- Carries the switchgear, about 13 kg, in a palletizer's cabinet. It stands on the steel deck and has no other support.
- Datum: mounting face, its vertical middle, deck level; plus is to the rear.
- Deck threads: three M6 at −210, 0 and +210 mm, 20 mm in front of the face.
- Two rails (85 and 515 mm up) and three ducts (150, 425 and 605 mm up): M4 screws at ±208 mm.
- Joint supply, centre +80 / 287 mm: four M4 at 258 x 192 mm.
- Lift drive −105, resistor −160 and filter −202 mm, all 287 mm up: M4 at ±92, ±89.5 and ±67 mm in height.
- Controller +40 / 686 mm: four M4 at 180 x 98 mm.
- Metal cases must be earthed through the plate. The mains cord's earth core goes to an M6 stud, a bought part welded on the face at −160 / 42 mm.
- Room: 520 mm wide, 765 mm high, 21 mm behind the face. Over the last 11 mm to the rear the sloping roof comes down to 753 mm.
- 200 a year.

The gear can only be reached from the front, so every screw needs a thread in the plate itself. Sheet 4 mm thick gives M4 5.7 turns, and all 24 holes are tapped.

The plate is laser cut from galvanised DX51D and folded. Left unpainted, its zinc face gives the metal cases their earth contact.

It is 490 mm wide and 755 mm high. Because it stands free, both upright edges are folded forward into 35 mm lips that stiffen it over its height. A foot, 470 mm wide, folds forward at deck level and takes the three M6 screws in 6.6 mm holes.

With the gear's centre some 50 mm ahead of the face, the foot's bend carries 13 x 9.81 x 0.05 = 6.4 N·m. That is 5 MPa in a section 470 mm wide and 4 mm thick. The lips start 12 mm above the deck, clear of the foot's bend.

CAD program (FreeCAD, mm):

```python
"""Backplate, drawn where it stands in the machine, with z = 0 on the floor.

The mounting face is at y = -157 and looks to +y; its vertical middle is at x = -560, and the deck at z = 150.
The brief's plus is -x, on the right as one faces the plate; u in the program is -x."""

import FreeCAD as App
import Part
from FreeCAD import Vector

DECK = 150
BACKPLATE_U, BACKPLATE_TOP, BACKPLATE_Y, BACKPLATE_T, BACKPLATE_LIP = (315, 805), 905, -157, 4, 35
BACKPLATE_FEET = (350, 560, 770)
DUCT_Z = (300, 575, 755)
RAIL_Z = (235, 665)
RAIL_LENGTH = 440
CLEAR = {3: 3.4, 4: 4.5, 5: 5.5, 6: 6.6, 8: 9, 10: 11, 12: 13.5, 16: 17.5}


def corners(w, h, x=0, y=0):
    return [(x + a * w / 2, y + b * h / 2) for a, b in ((-1, -1), (1, -1), (1, 1), (-1, 1))]


def strip(near, along, t, radius):
    """Bent sheet, extruded along a vector: near is the path of its outer face, and the metal lies to the left."""
    axis = Vector(along).normalize()
    left = [axis.cross((b - a).normalize()) for a, b in zip(near, near[1:])]
    far = [p + (m + n) * (t / (1 + m.dot(n))) for p, m, n in zip(near, left[:1] + left, left + left[-1:])]
    sheet = Part.Face(Part.makePolygon(near + far[::-1] + near[:1])).extrude(along)
    for bends, r in ((near[1:-1], radius + t), (far[1:-1], radius)):
        middles = [p + along * 0.5 for p in bends]
        edges = [e for e in sheet.Edges if any(e.CenterOfMass.distanceToPoint(m) < 0.001 for m in middles)]
        sheet = sheet.makeFillet(r, edges)
    return sheet


def drill(points, normal, d, depth):
    """Through holes, sunk into a face against its normal."""
    return [Part.makeCylinder(d / 2, depth + 2, p + normal, normal * -1) for p in points]


BACKPLATE_SCREWS = [(-u, BACKPLATE_Y + 20) for u in BACKPLATE_FEET]
PLATE_U = sum(BACKPLATE_U) / 2
SCREWED = {"Joint supply": ((640, 437), (278, 178, 64)), "Lift drive": ((455, 437), (60, 170, 130)),
           "Braking resistor": ((400, 437), (34, 165, 60)), "Mains filter": ((358, 437), (36, 120, 50)),
           "Controller": ((600, 836), (200, 84, 70))}


def ears(size):
    w, h, _ = size
    return corners(w - 20, h + 14) if w > 100 else [(0, -h / 2 - 7), (0, h / 2 + 7)]


PLATE_SCREWS = [(u + a, z + b) for (u, z), size in SCREWED.values() for a, b in ears(size)]
RAIL_SCREWS = [(PLATE_U + s * (RAIL_LENGTH / 2 - 12), z) for z in RAIL_Z + DUCT_Z for s in (-1, 1)]

(u0, u1), t, lip = BACKPLATE_U, BACKPLATE_T, BACKPLATE_LIP
BACKPLATE_HOLES = drill([Vector(-u, BACKPLATE_Y, z) for u, z in PLATE_SCREWS + RAIL_SCREWS], Vector(0, 1, 0), 4, t)
FOOT_HOLES = drill([Vector(x, y, DECK + t) for x, y in BACKPLATE_SCREWS], Vector(0, 0, 1), CLEAR[6], t)

plan = [(-u1, BACKPLATE_Y + lip), (-u1, BACKPLATE_Y - t), (-u0, BACKPLATE_Y - t), (-u0, BACKPLATE_Y + lip)]
plate = strip([Vector(x, y, DECK + 12) for x, y in plan], Vector(0, 0, BACKPLATE_TOP - DECK - 12), t, t)
foot = [(BACKPLATE_Y - t, DECK + 13), (BACKPLATE_Y - t, DECK), (BACKPLATE_Y + lip, DECK)]
plate = plate.fuse(strip([Vector(-u1 + 10, y, z) for y, z in foot], Vector(u1 - u0 - 20, 0, 0), t, t)).removeSplitter()

result = plate.cut(BACKPLATE_HOLES + FOOT_HOLES)
Part.show(result)
```
